A robot's head stands on a bare metal tube. This cover hides the tube between torso and head, and should look like a mechanical neck joint, not a pipe. Nothing moves. Datum: the tube's axis and the torso's top face.

- Tube: 50 mm diameter, with an M4 thread in its rear side, 21 mm up.
- Torso: its top is open, 125 mm wide and 106 deep at the outer edge, centred 8 mm behind the tube. The opening must be closed.
- Head: its flat underside lies 42 mm up and is open, 93 mm wide and 87 deep, centred on the tube.
- Keep a small, even gap to both, since each is fixed on its own.
- It is slipped over the tube before the head goes on.
- Load: a hand's touch.
- 60 a year.

With no load to carry, looks and fit decide. Leaving 0.8 mm at either end makes the collar 40.4 mm high.

For the joint I shape a 60 mm wide middle block between two rounded cheeks, parted by 1.6 mm grooves. The cheeks swell from a radius of 46 mm to 49 at mid-height, and the 92 mm top covers the head's opening to within a millimetre.

A thin oval foot, 124 × 108 mm, closes the torso. It sits 7 mm behind the tube's axis, because the opening isn't centred on the tube.

The bore is 50.6 mm, so the collar slides down by hand. One M4 screw from behind holds it, its head sunk in an 8.5 mm bore. Printed in PA12, the grooves and the offset foot come in one piece. I leave it solid; it weighs only about 0.2 kg.

The model, in CadQuery:

```python
"""Neck collar. A knuckle of a middle block between two cheeks, on a foot that closes the torso.
Its underside is at z = 0, which is 0.8 mm above the torso's top face; TORSO_TOP and HEAD_Z are heights above the floor."""

import cadquery as cq

SEAM = 0.8                      # gap between covers that are fixed apart from each other
TORSO_TOP = 1298
NECK_R, NECK_BLOCK, NECK_SEAM = 49, 60, 1.6
HEAD_Y = -8
HEAD_Z = 1454
CHIN = -114
CLEAR = {3: 3.4, 4: 4.5, 5: 5.5, 6: 6.6, 8: 9}                         # clearance holes
WELL_BORE = 8.5
NECK_D = 50
COLLAR_Z, COLLAR_TOP = TORSO_TOP + SEAM, HEAD_Z + CHIN - SEAM

height = COLLAR_TOP - COLLAR_Z
cheeks = (
    cq.Workplane("XZ")
    .lineTo(NECK_R - 3, 0)
    .threePointArc((NECK_R, height / 2), (NECK_R - 3, height))
    .lineTo(0, height)
    .close()
    .revolve(360, (0, 0), (0, 1))
    .cut(cq.Workplane("XY").box(NECK_BLOCK + 2 * NECK_SEAM, 3 * NECK_R, height, centered=(True, True, False)))
)
core = cq.Workplane("XY").circle(NECK_R - 6).extrude(height)
block = (
    cq.Workplane("YZ")
    .moveTo(5 - NECK_R, 0)
    .lineTo(NECK_R - 5, 0)
    .threePointArc((NECK_R - 3, height / 2), (NECK_R - 5, height))
    .lineTo(5 - NECK_R, height)
    .threePointArc((3 - NECK_R, height / 2), (5 - NECK_R, 0))
    .close()
    .extrude(NECK_BLOCK / 2, both=True)
)
foot = (
    cq.Workplane("XY")
    .center(0, -HEAD_Y - 1)
    .ellipse(62, 54)
    .workplane(offset=1)
    .ellipse(62, 54)
    .workplane(offset=4)
    .center(0, HEAD_Y + 1)
    .ellipse(NECK_R - 7, NECK_R - 8)
    .loft(ruled=True)
)
bore = cq.Workplane("XY").circle(NECK_D / 2 + 0.3).extrude(height)

# screw from behind
back = cq.Workplane("XZ", origin=(0, NECK_D / 2 + 5, height / 2))
screw = back.circle(CLEAR[4] / 2).extrude(6, both=True)
well = back.circle(WELL_BORE / 2).extrude(-NECK_R)

result = cheeks.union(core).union(block).union(foot).cut(bore).cut(screw).cut(well)
```
